Two toothed nylon wheels and a drive gear turn together on a fixed-diameter 25 mm shaft at the front of a tracked robot, and this hub joins them to the shaft's bearings. Measured outward from the hull-side face of the first bearing, the two 25 × 37 × 7 bearings occupy 0 to 7 and 58 to 65 mm, the wheels' hubs with their spacer 4 to 62 mm (the rims reach from −10 to 76 mm), and the gear's web 62 to 67 mm. All have 44 mm bores and six holes on a 56 mm circle. The gear's holes are tapped M5; those of wheels and spacer are 8.2 mm wide, for aluminium sleeves of 8 × 5.3 × 58 mm round the screws, which take the screws' force from hub to gear, so that no nylon is under preload. A seal housing ends 11 mm on the hull side of the datum. The set turns at up to 147 rpm, in mud, and a landing puts 1.7 kN across it. Yearly need: 200.

Everything here is concentric, so the hub is turned from 6061 bar, from both ends.

A 43.9 mm spigot runs from 4 to 65 mm. It carries both wheels and still reaches 3 mm into the gear, so the gear is centred by the same diameter. A flange of 70 × 4 mm at the hull side stops the wheels. Its six holes are countersunk, so the long screws that pull the stack against the gear stay flush on the side facing the seal housing.

Each bearing has a 7 mm deep seat, 0.02 mm under size for a press fit, against a 34 mm land. The lands are 4 mm long. Between them the bore opens to 39 mm, which leaves a wall of 2.45 mm and saves 0.785 × (39² − 34²) × 43 mm³, about 33 g.

The model, in FreeCAD:

```python
"""Front hub."""

import math
import FreeCAD as App
import Part
from FreeCAD import Vector

TRACK_Y = 270
WHEEL_GAP = 6
HUB_L = 26
HUB_BORE = 44
HUB_CIRCLE = 56
HUB_IN, HUB_OUT = TRACK_Y - WHEEL_GAP / 2 - HUB_L, TRACK_Y + WHEEL_GAP / 2 + HUB_L
CLEAR = {3: 3.4, 4: 4.5, 5: 5.5, 6: 6.6, 8: 9, 10: 11}
TIGHT = 0.02  # off a bore that a bearing or a dowel is pressed into
SHARP = "sharp"


def polar(r, angle):
    return r * math.cos(math.radians(angle)), r * math.sin(math.radians(angle))


def around(count, circle, start=0):
    return [polar(circle / 2, start + 360 * k / count) for k in range(count)]


def section(*points, edge=0.4):
    """Half the section of a turned piece, from (diameter, height) corners; square outer edges get a lead-in, unless marked SHARP."""
    ring = [Vector(p[0] / 2, 0, p[1]) for p in points]
    turning = sum(a.cross(b).y for a, b in zip(ring, ring[1:] + ring[:1]))
    outline = []
    for before, corner, after, point in zip(ring[-1:] + ring[:-1], ring, ring[1:] + ring[:1], points):
        a, b = corner - before, after - corner
        square = abs(a.dot(b)) < 1e-6 and a.cross(b).y * turning > 0
        if square and SHARP not in point and min(a.Length, b.Length) > 2.4 * edge:
            outline += [corner - a * (edge / a.Length), corner + b * (edge / b.Length)]
        else:
            outline.append(corner)
    return Part.Face(Part.makePolygon(outline + outline[:1]))


def turn(*points, edge=0.4):
    return section(*points, edge=edge).revolve(Vector(0, 0, 0), Vector(0, 0, 1), 360)


def sink(where, m, depth):
    """Clearance holes up from z = 0, countersunk for ISO 10642 heads."""
    tools = []
    for x, y in where:
        place = Vector(x, y, 0)
        head = Part.makeCone(2.24 * m / 2, CLEAR[m] / 2, (2.24 * m - CLEAR[m]) / 2, place)
        tools.append(head.fuse(Part.makeCylinder(CLEAR[m] / 2, depth, place)))
    return tools


FRONT_HUB_IN = HUB_IN - 4
FRONT_HUB_OUT = HUB_OUT + 3
FRONT_HUB_LAND = 11

length, spigot, seat = FRONT_HUB_OUT - FRONT_HUB_IN, HUB_BORE - 0.1, 37 - TIGHT
hub = turn(
    (seat, 0), (70, 0), (70, 4), (spigot, 4), (spigot, length), (seat, length),
    (seat, length - 7), (34, length - 7), (34, length - FRONT_HUB_LAND, SHARP),
    (39, length - FRONT_HUB_LAND), (39, FRONT_HUB_LAND), (34, FRONT_HUB_LAND, SHARP),
    (34, 7), (seat, 7),
)
for hole in sink(around(6, HUB_CIRCLE), 5, 4):
    hub = hub.cut(hole)

result = hub
Part.show(result)
```
